- Belly of a 35 g indoor toy quadcopter, carrying the parts below.
- Datum: craft's centre at ground level, nose to -y, z up, mm.
- Upper shell: meets it at z = 11. Its four posts, 2.9 thick with a 1.1 hole, end at (±16.3, ±21.4, 8.7).
- Arms on those posts: open, splayed 34 degrees from the cross line; they fold 90 degrees to nose or tail. Drum 6.34 across, underside z = 8.6, recess 4.5. In both positions a cam tooth, up to z = 15, reaches radius 3.6 on the side away from the open arm. Hold both with 10 mN m.
- Circuit board: underside z = 14, 1.6 holes at (±9.2, -13.6), rear wings at y = 15.2 to 18.4.
- Battery case: slides in from the tail, 22.4 wide, z = 3.8 to 12.75, front at y = -11.4.
- Video module: 14.4 x 10.4 at (0, -17.1), 0.8 W.
- Camera housing: 11.4 wide, tabs 14.2 across, back at y = -23.7.
- 200,000 a year.

The shell has to be bearing, spring and battery bay at once, so I mould it in ABS, parted at z = 11, with everything inside standing upright to leave the mould without slides.

Each ear has a 4.4 mm spigot that locates the arm before the post arrives. The post lands at z = 8.7 and the screw head seats at 7.7, so the screw clamps the shells and not the arm.

Beside each spigot stands a leaf, 1.0 mm thick at the root and 0.8 at the tip. Its face is 3.27 mm from the pivot, so a tooth lifts it 0.33 mm. That takes about 2.5 N and 26 MPa at the root, and a vee groove turns it into about 14 mN m.

Ramped ribs guide the battery with just under 0.2 mm at each side, and the rearmost pair also carries the board. Ribs on the two board posts stop the case at its front. Slots 1.2 mm wide vent the battery and the video module.

The model, in CadQuery:

```python
"""Lower shell."""

import math
import cadquery as cq

PIVOT_X, PIVOT_Y = 16.3, 21.4
ARM_ANGLE = 34
CORNERS = {"front left": (-1, -1), "front right": (1, -1), "rear left": (-1, 1), "rear right": (1, 1)}
WALL = 1.1
DRAFT, RIB_DRAFT, NOTCH_DRAFT = 2, 0.6, 2.2
PLAY = 0.1
PEG_D = 1.4
SCREW_LENGTH = 5
PILOT_D, CLEARANCE_D, COUNTERBORE_D, BOSS_D = 1.1, 1.6, 3.0, 3.0
PILOT_REACH = SCREW_LENGTH + 0.5  # from the head's seat to the floor of the pilot hole
BELLY = 2.6
FLOOR = 3.7
CHIN = 6.1
EAR_BOTTOM = 7.4
SEAM = 11
DECK = 17
EAR_FLOOR = EAR_BOTTOM + WALL
NOSE_Y, TAIL_Y, WAIST = -27.2, 26.7, 13.2
NOSE_BOW, TAIL_BOW, WAIST_BOW = 80, 20, 150
FRONT_EAR, REAR_EAR = (PIVOT_X, -PIVOT_Y, 5), (15.8, 21, 5.45)
BODY_SIDE = [(7.6, -25.92, 1), (10.7, -24.4, -1.3), FRONT_EAR, (17.9, -11.4, -5), (WAIST - WAIST_BOW, 0, WAIST_BOW),
             (15.8, 12.4, -3), REAR_EAR, (9.3, 31, -5.6)]
BELLY_FRONT, BELLY_FRONT_R = -23.6, 2.2
HULL = [(-25, 5.2, 3.2, 11.9, 3, 7.8), (-20, 6, 3.2, 12.7, 3, 7.8), (-15, 8.6, 3.2, 15.3, 3, 7.8), (-10, 9.9, 3.1, 16.5, 3, 7.8), (-5, 10.2, 3.1, 16.8, 3, 7.8),
        (0, 10.2, 3.1, 16.8, 3, 7.6), (5, 10.1, 3.2, 16.9, 3.1, 7.3), (10, 9.7, 3.4, 17.1, 3.5, 7), (15, 9.2, 3.8, 17.5, 4.2, 6.9), (20, 9.1, 3.9, 17.6, 4.3, 6.9),
        (25, 9.1, 3.9, 17.6, 4.3, 6.9), (30, 9.1, 3.9, 17.6, 4.3, 6.9)]
CHIN_SECTION, CHIN_END = (8.3, 1.7, 12, 2.5, EAR_BOTTOM), -13  # as a row of the belly
CHIN_RIBS, CHIN_RIB_R, CHIN_RIB_END = [(6.8, -23.2, 3.6), (8.2, -21.3, 3.5)], 1.1, -15  # x, y of the round front, height of the underside
FAR = 32  # beyond every shell
POST_D = 3.0
POST_END = 8.7
SPIGOT_D = 4.4
SPIGOT_TOP = 9.4
PIVOT_SCREW_Z = 7.7
EAR_FEET, FRONT_LIP_R, REAR_FLOOR_X = {-1: (5.2, 6.4), 1: (8.4, 6)}, 3.55, 14.2  # front and rear: diameter and height of the foot under the ear
CAM_R = 3.6
CAM_TOP = 15
CAM_KNEE = 14.3
DETENT_TIP, DETENT_FLANK, DETENT_RAMP, DETENT_PRELOAD = 0.3, 0.6, 42, 0.12
FINGER_WIDTH, FINGER_FACE, FINGER_ROOT, FINGER_TIP = 3.2, 3.27, 1.0, 0.8  # the leaf tapers in thickness from root to tip
PLINTH_HALF = 5.7
CAMERA_TAB_HALF = 7.1
CAMERA_RIB_END = 9.35
ARM_HALF, ARM_BOTTOM, ARM_TOP, ARM_BEVEL = 3.15, 8.6, 13.8, 0.65
CASE_HALF = 11.2
CASE_FRONT = -11.4
CASE_CORNER_Y = 21.8
CASE_BILGE = 2.2  # the lower edges of case and bay are round, so that the mouth takes the case one way only
BAY_PLAY, LEAD_IN = 0.2, 20  # degrees of every ramp that the case meets
GUIDE_Y, GUIDE_LENGTH, GUIDE_TIP = (-4, 4), 1.6, 0.9
VENT_Y, VENT_LENGTH, VENT_WIDTH = (-6, -3, 0, 3, 6), 12, 1.2
NOSE_VENT_X, NOSE_VENT_LENGTH = (-1.2, 1.2), 7
SCALLOP_D, SCALLOP_DEPTH = 13, 2.6  # a fingertip reaches the battery's grip through the floor
BOARD_Z, BOARD_THICKNESS = 14, 0.8
BOARD_TOP = BOARD_Z + BOARD_THICKNESS
BOARD_REST = (11.4, 12.5, 15.2, 16.5)  # posts beside the battery: x from and to, y from and to
BOARD_SCREWS = [(-9.2, -13.6), (9.2, -13.6)]
VIDEO_AT = (0, -17.1)


def lean(height, angle=DRAFT):
    return abs(height) * math.tan(math.radians(angle))


def both_sides(side):
    """A plan's right side and its mirror image, anticlockwise."""
    return [*side, *((-x, *rest) for x, *rest in reversed(side))]


BODY_PLAN = [(0, NOSE_Y + NOSE_BOW, NOSE_BOW), *BODY_SIDE, (0, TAIL_Y - TAIL_BOW, TAIL_BOW), *both_sides(BODY_SIDE)[len(BODY_SIDE):]]


def plan(circles, z, inset=0.0, least=0.3):
    """Arcs joined by their tangents, drawn in by inset. A corner that would vanish keeps the least radius and moves inward."""
    def normal(a, b):
        span = cq.Vector(b[0] - a[0], b[1] - a[1], 0)
        along, sine = span.normalized(), (a[2] - b[2]) / span.Length
        return along * sine + cq.Vector(along.y, -along.x, 0) * math.sqrt(1 - sine * sine)

    normals = [normal(a, b) for a, b in zip(circles, [*circles[1:], circles[0]])]
    arcs = []
    for (x, y, radius), before, after in zip(circles, [normals[-1], *normals], normals):
        way = math.copysign(1, radius)
        turn = (way * math.atan2(before.cross(after).z, before.dot(after))) % (2 * math.pi)
        heading = math.atan2(before.y, before.x) + way * turn / 2
        middle, centre, r = cq.Vector(math.cos(heading), math.sin(heading), 0), cq.Vector(x, y, z), radius - inset
        if radius > 0 and r < least:
            centre, r = centre - middle * ((least - r) / math.cos(turn / 2)), least
        arcs.append([centre + n * r for n in (before, middle, after)])
    edges = []
    for arc, following in zip(arcs, [*arcs[1:], arcs[0]]):
        edges += [cq.Edge.makeThreePointArc(*arc), cq.Edge.makeLine(arc[2], following[0])]
    return cq.Wire.assembleEdges(edges)


def polygon(points):
    return cq.Wire.makePolygon([cq.Vector(*p) for p in points], close=True)


def loft(sections, ruled=True):
    return cq.Workplane(obj=cq.Solid.makeLoft(sections, ruled))


def oblong(x0, x1, y0, y1, z, inset=0.0, r=0.0):
    x0, x1, y0, y1 = min(x0, x1), max(x0, x1), min(y0, y1), max(y0, y1)
    if r:
        return plan([(x1 - r, y0 + r, r), (x1 - r, y1 - r, r), (x0 + r, y1 - r, r), (x0 + r, y0 + r, r)], z, inset, 0.1)
    return polygon([(x0 + inset, y0 + inset, z), (x1 - inset, y0 + inset, z), (x1 - inset, y1 - inset, z), (x0 + inset, y1 - inset, z)])


def block(x0, x1, y0, y1, root, tip, draft=RIB_DRAFT, r=0.0):
    """The two ends of a drafted block that narrows from the height root to the height tip."""
    return [oblong(x0, x1, y0, y1, root, 0, r), oblong(x0, x1, y0, y1, tip, lean(tip - root, draft), r)]


def disc(d, z, at=(0, 0)):
    return cq.Wire.makeCircle(d / 2, cq.Vector(*at, z), cq.Vector(0, 0, 1))


def pin(d, root, tip, at=(0, 0), draft=RIB_DRAFT):
    """The two ends of a drafted pin of diameter d at its root."""
    return [disc(d, root, at), disc(d - 2 * lean(tip - root, draft), tip, at)]


def facing(y):
    """The plane at y that looks out of the nose; its y is the height."""
    return cq.Location(cq.Plane.named("XZ", (0, y, 0)))


def plans(circles, levels, inset=0.0):
    """One plan at each level (height, step inward)."""
    return [plan(circles, z, step + inset) for z, step in levels]


def arm_angle(corner):
    sx, sy = CORNERS[corner]
    return sy * (ARM_ANGLE if sx > 0 else 180 - ARM_ANGLE)


def fold_way(corner):
    return math.prod(CORNERS[corner])


def pivot(corner):
    sx, sy = CORNERS[corner]
    return cq.Location(cq.Vector(sx * PIVOT_X, sy * PIVOT_Y, 0), cq.Vector(0, 0, 1), arm_angle(corner))


PIVOTS = [pivot(corner) for corner in CORNERS]


def arm_window(corner, root, tip):
    """Sections of the room that an arm sweeps. Its two edges follow the arm's side and top bevel, and are the arm's stops."""
    way, ends, knee = fold_way(corner), [], ARM_TOP - ARM_BEVEL
    for z in (root, knee, tip) if tip > knee else (root, tip):
        half = ARM_HALF + 0.02 - lean(z - SEAM, NOTCH_DRAFT) * (-1 if z == root else 1) - max(0, z - knee - PLAY / 2)
        reach = 9 - lean(z - root, 3)
        points = [(0, -half), (reach, -half), (reach, reach), (-half, reach), (-half, 0)]
        ends.append(polygon([(x, way * y, z) for x, y in points[::way]]).moved(pivot(corner)))
    return ends


def detent(z, less=0.0):
    """The vee of the detent's tooth and groove, on the side of the pivot away from the arm."""
    tip, base = DETENT_TIP / 2, DETENT_TIP / 2 + lean(DETENT_FLANK, 90 - DETENT_RAMP)
    r = CAM_R - less
    return polygon([(-r, tip, z), (-r, -tip, z), (DETENT_FLANK - r, -base, z), (DETENT_FLANK - r, base, z)])


def hull_section(y, keel, bilge_x, bilge_r, cove_x, cove_r, ear, wall):
    """All that lies over the underside at y: a flat keel, a round bilge, and a cove out to the ears."""
    side = [(bilge_x, keel + bilge_r, bilge_r), (cove_x, ear - cove_r, -cove_r), (FAR - 2, ear + 2, 2), (FAR - 2, DECK, 2)]
    return plan(both_sides(side), 0, wall).moved(facing(y))


def lower_body(wall=0.0):
    """The outside of the lower shell, or the room inside a wall of that thickness, with the mouth of the battery's bay."""
    r, low = BELLY_FRONT_R, BELLY - 0.3
    front = BELLY_FRONT + r + lean(EAR_BOTTOM - low - r)
    profile = [(front, low + r, r), (FAR, low + r, r), (FAR, FAR, r), (front - lean(FAR - low - r), FAR, r)]
    side_view = plan(profile, 0, wall).moved(cq.Location(cq.Plane.named("YZ")))
    chin = hull_section(CHIN_END, CHIN, *CHIN_SECTION, wall)
    belly = (
        loft([hull_section(y, BELLY, *row, wall) for y, *row in HULL], ruled=False)
        .intersect(cq.Workplane("YZ").add(side_view).toPending().extrude(FAR + 1, both=True))
        .union(cq.Workplane("XZ").add(chin).toPending().extrude(FAR + CHIN_END))
    )
    body = loft(plans(BODY_PLAN, [(SEAM + 1, -lean(1)) if wall else (SEAM, 0), (low - 1, lean(SEAM - low + 1))], wall))
    if wall:
        body = body.union(loft(bay_mouth(SEAM + 1, low - 1)))
    return body.intersect(belly)


def camera_notch(root, tip):
    more = lean(tip - root, NOTCH_DRAFT)
    half = PLINTH_HALF + PLAY / 2 + more
    return block(-half, half, -FAR + 2, BELLY_FRONT - PLAY / 2 + more, root, tip, NOTCH_DRAFT)


def bay_mouth(root, tip):
    half = CASE_HALF + BAY_PLAY + lean(max(tip, FLOOR + CASE_BILGE) - root, 3)
    return block(-half, half, CASE_CORNER_Y - 1, FAR - 2.5, root, tip, 3)


def detent_leaf():
    """It is slack between the arm's two positions; as moulded, its groove is the preload short of the tooth"""
    half, less = FINGER_WIDTH / 2, lean(CAM_TOP - EAR_FLOOR, RIB_DRAFT)
    face = FINGER_FACE - less
    leaf = loft([oblong(-face - FINGER_ROOT, -face, -half - less, half + less, EAR_FLOOR - 0.3), oblong(-FINGER_FACE - FINGER_TIP, -FINGER_FACE, -half, half, CAM_TOP)])
    return leaf.cut(loft([detent(CAM_TOP, DETENT_PRELOAD), detent(CAM_KNEE - 0.3, DETENT_PRELOAD + 0.01), detent(CAM_KNEE - 1.5, CAM_R - face)]))


def chin_ribs():
    """Two solid ribs at each side of the camera."""
    front, rear = [
        loft(plans([(x, y, CHIN_RIB_R), (x - 1.5, CHIN_RIB_END, CHIN_RIB_R)], [(CHIN + WALL - 0.2, 0), (bottom, lean(CHIN + WALL - bottom))]))
        .faces("<Z").edges().fillet(0.7)
        for x, y, bottom in CHIN_RIBS
    ]
    return front.union(rear).mirror("YZ", union=True)


def lower_fittings():
    """What stands inside the lower shell"""
    low = FLOOR - 0.3
    x, y = BOARD_SCREWS[1]  # a post of the board; its rib stops the battery
    fittings = loft(pin(BOSS_D + 0.6, low, BOARD_Z, (x, y)))
    fittings = fittings.union(loft(block(x - 0.65, x + 0.65, y, CASE_FRONT, low, SEAM - 2)))
    for y in GUIDE_Y:  # ramped ribs guide the battery
        fittings = fittings.union(loft(guide(WAIST - WALL + 0.3, y - GUIDE_LENGTH / 2, y + GUIDE_LENGTH / 2, SEAM)))
    fittings = fittings.union(loft(guide(BOARD_REST[1], BOARD_REST[2], BOARD_REST[2] + 0.3, BOARD_Z, 0.5)))  # the rearmost one carries the board
    fittings = fittings.union(loft(block(CAMERA_TAB_HALF - 1.6, CAMERA_RIB_END, BELLY_FRONT - 0.05, BELLY_FRONT + 1.15, CHIN + 0.5, SEAM)))
    # the rear ear's floor, and the root of its leaf
    fittings = fittings.union(loft(block(REAR_FLOOR_X, FAR, 0, FAR, EAR_FLOOR, low, -DRAFT)))
    half, back = FINGER_WIDTH / 2 + 0.2, FINGER_FACE + FINGER_ROOT + 0.1
    fittings = fittings.union(loft([end.moved(pivot("rear right")) for end in block(-back, 0, -half, half, EAR_FLOOR, low, -RIB_DRAFT)]))
    return (
        fittings.mirror("YZ", union=True)
        .intersect(loft(plans(BODY_PLAN, [(DECK, -lean(DECK - SEAM)), (BELLY, lean(SEAM - BELLY))], WALL / 2)))
        .intersect(loft([hull_section(y, BELLY, *row, WALL / 2) for y, *row in HULL], ruled=False))
    )


def ear_counterbore():
    return pin(COUNTERBORE_D + 0.05, BELLY + 1, PIVOT_SCREW_Z)


def guide(back, front, rear, top, ramp=None):
    """The two ends of a rib beside the battery. Behind rear it slopes away by ramp, or right to its back."""
    def section(z):
        face = CASE_HALF + BAY_PLAY - 0.1 + lean(z - FLOOR, RIB_DRAFT)
        less = lean(z - FLOOR, RIB_DRAFT)
        away = ramp or back - face - 0.1
        end = rear + lean(ramp or back - CASE_HALF - BAY_PLAY, 90 - LEAD_IN) - less
        points = [(face, front + less), (back + 0.1 - less, front + less), (back + 0.1 - less, end), (face + away, end), (face, rear)]
        return polygon([(x, y, z) for x, y in points])

    return [section(FLOOR - 0.1), section(top)]


def belly_slots():
    """Vents under the battery and under the video module, and the scallop under the battery's grip."""
    through, half = (FLOOR + 0.1, BELLY - 0.1, -3, 0.5), VENT_WIDTH / 2
    return [*(block(-VENT_LENGTH / 2, VENT_LENGTH / 2, at - half, at + half, *through) for at in VENT_Y),
            *(block(at - half, at + half, VIDEO_AT[1] - NOSE_VENT_LENGTH / 2, VIDEO_AT[1] + NOSE_VENT_LENGTH / 2, *through) for at in NOSE_VENT_X),
            pin(SCALLOP_D, *through[:2], (0, TAIL_Y - SCALLOP_DEPTH + SCALLOP_D / 2), -8)]


def post_cores():
    return [pin(PEG_D, BELLY - 0.5, BOARD_TOP - PILOT_REACH - WALL, at) for at in BOARD_SCREWS]


def front_lip_trims():
    """Under a front arm the lower ear is smaller than the upper one."""
    trims = []
    for corner in ("front left", "front right"):
        trim = cq.Workplane("XY").add(arm_window(corner, SEAM, EAR_FLOOR)[1]).toPending().extrude(-3)
        lip = loft([end.moved(pivot(corner)) for end in pin(2 * FRONT_LIP_R + 0.3, ARM_BOTTOM + 1, CHIN - 2, draft=4)])
        trims.append(trim.cut(lip))
    return trims


# holds the arm until the post enters it, and is open towards the leaf
spigot = (
    cq.Workplane("XY", origin=(0, 0, EAR_FLOOR - 0.3))
    .circle(SPIGOT_D / 2)
    .extrude(SPIGOT_TOP - EAR_FLOOR + 0.3)
    .edges(">Z")
    .chamfer(0.2)
    .intersect(cq.Workplane("YZ", origin=(-SPIGOT_D / 4, 0, 0)).rect(2 * FAR, 2 * FAR).extrude(SPIGOT_D))
)
screw_room = (
    cq.Workplane("XY", origin=(0, 0, POST_END))
    .circle((POST_D + PLAY) / 2)
    .extrude(1)
    .union(cq.Workplane("XY", origin=(0, 0, PIVOT_SCREW_Z)).circle(CLEARANCE_D / 2).extrude(POST_END - PIVOT_SCREW_Z))
    .union(loft(ear_counterbore()))
)

shell = lower_body().union(chin_ribs())
for place, (_, end) in zip(PIVOTS, CORNERS.values()):
    d, sole = EAR_FEET[end]
    shell = shell.union(loft([wire.moved(place) for wire in pin(d, EAR_BOTTOM + 0.3, sole, draft=8)]))
shell = shell.cut(lower_body(WALL)).union(lower_fittings())
for corner in CORNERS:
    shell = shell.cut(loft(arm_window(corner, SEAM + 1, EAR_FLOOR)))
for trim in front_lip_trims():
    shell = shell.cut(trim)
shell = shell.cut(loft(camera_notch(SEAM + 1, CHIN - PLAY)))
leaf = detent_leaf()
for place in PIVOTS:
    shell = (
        shell.union(cq.Workplane(obj=spigot.val().moved(place)))
        .union(cq.Workplane(obj=leaf.val().moved(place)))
        .cut(cq.Workplane(obj=screw_room.val().moved(place)))
    )
# all that follows is inside or underneath
shell = shell.cut(
    cq.Workplane("XY", origin=(0, 0, BOARD_Z)).pushPoints(BOARD_SCREWS).circle(PILOT_D / 2).extrude(BOARD_THICKNESS - PILOT_REACH)
)
for side in (-1, 1):
    for y in GUIDE_Y:  # the guides' tips line up the upper shell
        half = GUIDE_LENGTH / 2 - 0.1
        shell = shell.union(loft(block(side * (CASE_HALF + BAY_PLAY + 0.05), side * (WAIST - WALL - 0.15), y - half, y + half, SEAM, SEAM + GUIDE_TIP, 3)))
for ends in belly_slots() + post_cores():
    shell = shell.cut(loft(ends))

result = shell
```
